An outdoor cabinet's sheet-steel door, 704 x 1738 mm with a 2 mm skin, is held open only near its top, so a gust twists it by up to 60 N m, and this upright stiffener on the hinge side must resist that; 1,000 are needed a year. Measured from the hinge-side edge and the lower edge, a sponge seal covers 16 to 30 mm across, a louvre panel begins at 82 mm, and the bracket of the door's stay begins at 69 mm, with its top 1689 mm up. Two cross ribs 30 mm wide end at the same 69 mm line, centred 160 and 1614 mm up, and with the door shut a deck's edge stands 48 mm behind the skin.

Twist calls for a closed section. An open channel has next to no stiffness against it, but welded to the door's skin by both legs it becomes a box.

We fold 1.5 mm galvanised sheet into a channel 30 mm wide and 16 mm deep. The box encloses about 460 mm², so 60 N m gives 60,000 / (2 x 460 x 1.5) = 43 MPa of shear. The depth leaves 32 mm to the deck.

The channel stands from 39 to 69 mm across, clear of seal and louvre panel, with its side against the stay's bracket and the ribs' ends. At 1630 mm long it reaches up to the bracket's top, where the load enters, and down past the lower rib. It has no holes, so laser and brake finish it in two folds.

The model, in build123d:

```python
"""Door spine, drawn lying along x about its own middle, not from the door's edges. On the door x points up, and the legs' ends, at z = -16, meet the skin."""

import math
from build123d import *

THIN = 1.5
STIFFENER = (30, 16)
SPINE_L = 1630


def left_of(way):
    return Vector(-way.Y, way.X)


def folded(points, t, r=None):
    """Section of a folded sheet. The points are the sharp corners of one face; the metal lies to their left; r is the inside radius."""
    r, points = r or t, [Vector(p) for p in points]
    ways = [(b - a).normalized() for a, b in zip(points, points[1:])]
    edges, ends = [], []
    for shift in (0, t):
        start = last = points[0] + left_of(ways[0]) * shift
        for corner, a, b in zip(points[1:], ways, ways[1:]):
            turn = math.copysign(1, a.cross(b).Z)
            radius = r + t if turn > 0 else r
            centre = corner - a * radius * math.tan(math.radians(a.get_angle(b)) / 2) + left_of(a) * radius * turn
            arc = [centre - left_of(w) * (radius * turn - shift) for w in (a, (a + b).normalized(), b)]
            if (arc[0] - last).length > 1e-6:
                edges.append(Edge.make_line(last, arc[0]))
            edges.append(Edge.make_three_point_arc(*arc))
            last = arc[2]
        end = points[-1] + left_of(ways[-1]) * shift
        if (end - last).length > 1e-6:
            edges.append(Edge.make_line(last, end))
        ends.append((start, end))
    return Face(Wire(edges + [Edge.make_line(p, q) for p, q in zip(*ends)]))


def fold_along_x(points, t, length, r=None, mode=Mode.ADD):
    """Extrudes a folded section, given in y and z, evenly about x = 0."""
    return extrude(Plane.YZ * folded(points, t, r), amount=length / 2, both=True, mode=mode)


def channel(width, depth, t, length):
    """A channel along x whose web's outer face lies on z = 0, legs downward."""
    return fold_along_x([(width / 2, -depth), (width / 2, 0), (-width / 2, 0), (-width / 2, -depth)], t, length)


with BuildPart() as spine:
    channel(*STIFFENER, THIN, SPINE_L)

result = spine.part
```
